- Carries the fixed axle of a saw's upper wheel and tilts it by 1.5 degrees each way, to steer the blade.
- Datum: the wheel's axis in its middle plane; x right, y to the rear, z up.
- It swings on an 8 mm pin along x at y 35, z 26. The pin sits in a slide whose cheeks are at least 60.2 mm apart.
- The axle's shank is 15.04 mm thick and ends at y 38.5; its collar bears at y 18.
- An adjusting screw pushes forward at x 20, z -45, on a face at y 39.
- Between y 24 and 27 it passes through a cover's window of 92 mm. As the wheel is raised and lowered, the window's centre lies anywhere from z -26 to z 5.
- Load: 1,400 N downward at y 0.
- 3,000 a year.

The blade's pull acts 35 mm in front of the pin, and the screw holds 71 mm below it. The screw therefore sees 1,400 x 35 / 71 = 690 N, and the pull itself keeps the tail against it.

At this volume I die cast the bracket in aluminium A380, as a shallow tray with a 3.5 mm floor. Only the hub, the pin holes and the gate's stub are machined.

Four ribs carry the bending: two run down to the tail and one up to each ear. They rise toward the hub as gussets, which keeps them inside the window at both ends of travel.

The hub's bore is 21 mm long and 15.00 mm wide, for a press fit on the shank. The ears stand 59.6 mm apart over their outer faces. Each bears on 6.3 mm of pin. The ear on the screw's side carries more, about 920 N, or 920 / (6.3 x 8) = 18 MPa. Their 8.06 mm holes let the bracket swing without slop.

The model, in CadQuery:

```python
"""Tilt bracket. Hangs on the tilt pin; the blade's pull keeps its tail on the tracking screw"""

import cadquery as cq

DIE_STOCK = 0.6
HUB_BACK = 15
TILT_PIN = (35, 26)
TILT_BACK = 39
TILT_EAR, TILT_HOLE, AXLE_SEAT, AXLE_COLLAR = 29.8, 8.06, 15, HUB_BACK + 3
TAIL_RIB_XS, EAR_RIB_EDGES = (4, 9.5), (((9.5, 1), (25.5, 13)), ((6, 8), (19.5, 16)))  # the tilt bracket's ribs run from its hub to the tail and to each ear
HUB_RIB_Y, HUB_RIB_ROOT, TAIL_RIB_TOE, EAR_RIB_TOE = AXLE_COLLAR + 0.5, 8, 38, 26


def outline(*corners):
    """A sketch through corners (u, v) or (u, v, radius)."""
    points = [corner[:2] for corner in corners]
    sketch = cq.Sketch().polygon([*points, points[0]])
    for u, v, radius in (corner for corner in corners if len(corner) == 3):
        sketch = sketch.reset().vertices(cq.selectors.NearestToPointSelector((u, v, 0))).fillet(radius)
    return sketch.reset()


def both_halves(*corners):
    """The corners of a right half, followed by their mirror images."""
    return [*corners, *[(-corner[0], *corner[1:]) for corner in reversed(corners)]]


def prism(sketch, start, end, draft):
    """Extrudes a sketch (x, z) along y; it narrows from start to end."""
    return cq.Workplane("XZ", origin=(0, start, 0)).placeSketch(sketch).extrude(start - end, taper=draft)


def hollow(sketch, mouth, floor, draft, radius):
    """A moulded pocket with a round edge at its floor."""
    return prism(sketch, mouth, floor, draft).faces(">Y").edges().fillet(radius)


def tilt_bracket_casting():
    """A ribbed tray with two ears, parted through its pin"""
    y, z = TILT_PIN
    front, floor, (inner, outer), (under, over) = y - 6, TILT_BACK - 3.5, TAIL_RIB_XS, EAR_RIB_EDGES

    tray = outline(*both_halves((23.5, z - 9, 2), (23.5, z + 8), (TILT_EAR, z + 8), (TILT_EAR, z - 10), (27.5, -53, 6)))
    casting = prism(tray, y, y - 7, 2).union(prism(tray, y, y + 7, 2))
    envelope = (
        cq.Workplane("XY")
        .box(2 * TILT_EAR, TILT_BACK - front, z + 54, centered=(True, False, False))
        .translate((0, front, -54))
        .union(cq.Workplane("YZ").center(*TILT_PIN).circle(7).extrude(TILT_EAR, both=True))
    )
    casting = casting.intersect(envelope)

    side = hollow(outline(*[(u, v, 2) for u, v in under], (24, -49, 2.5), (outer, -49, 2)), front, floor, 4, 1)
    tail = hollow(outline(*both_halves((inner, -49, 2), (inner, -8, 2))), front, floor, 4, 1)
    top = hollow(outline(*both_halves(*[(u, v, 2) for u, v in over], (over[1][0], z, 2))), front, y, 4, 1)
    casting = casting.cut(side).cut(side.mirror("YZ")).cut(tail).cut(top)

    hub = outline((0, AXLE_COLLAR - DIE_STOCK), (13, AXLE_COLLAR - DIE_STOCK), (13.6, floor, 1.5), (16, floor), (16, floor + 1), (0, floor + 1))
    casting = casting.union(cq.Workplane("XY").placeSketch(hub).revolve(360, (0, 0, 0), (0, 1, 0)))

    # the four ribs rise to the hub as gussets, inside the back cover's window
    tail_rib = prism(outline((inner, -TAIL_RIB_TOE), (outer, -TAIL_RIB_TOE), (outer, 0), (inner, 0)), front, HUB_RIB_Y, 4).intersect(
        cq.Workplane("YZ")
        .polyline([(front, -TAIL_RIB_TOE), (front, -HUB_RIB_ROOT), (HUB_RIB_Y, -HUB_RIB_ROOT)])
        .close()
        .extrude(outer, both=True)
    )
    ear_rib = prism(outline(*under, *reversed(over)), front, HUB_RIB_Y, 4).intersect(
        cq.Workplane("XY")
        .polyline([(EAR_RIB_TOE, front), (HUB_RIB_ROOT, front), (HUB_RIB_ROOT, HUB_RIB_Y)])
        .close()
        .revolve(360, (0, 0, 0), (0, 1, 0))
    )
    for rib in (tail_rib, ear_rib):
        casting = casting.union(rib).union(rib.mirror("YZ"))
    return casting


result = (
    tilt_bracket_casting()
    .cut(cq.Workplane("XZ", origin=(0, AXLE_COLLAR, 0)).circle(30 / 2).extrude(AXLE_COLLAR - HUB_BACK))
    .cut(cq.Workplane("XZ", origin=(0, TILT_BACK, 0)).circle(AXLE_SEAT / 2).extrude(TILT_BACK - AXLE_COLLAR))
    .cut(cq.Workplane("YZ").center(*TILT_PIN).circle(TILT_HOLE / 2).extrude(TILT_EAR, both=True))
)
```
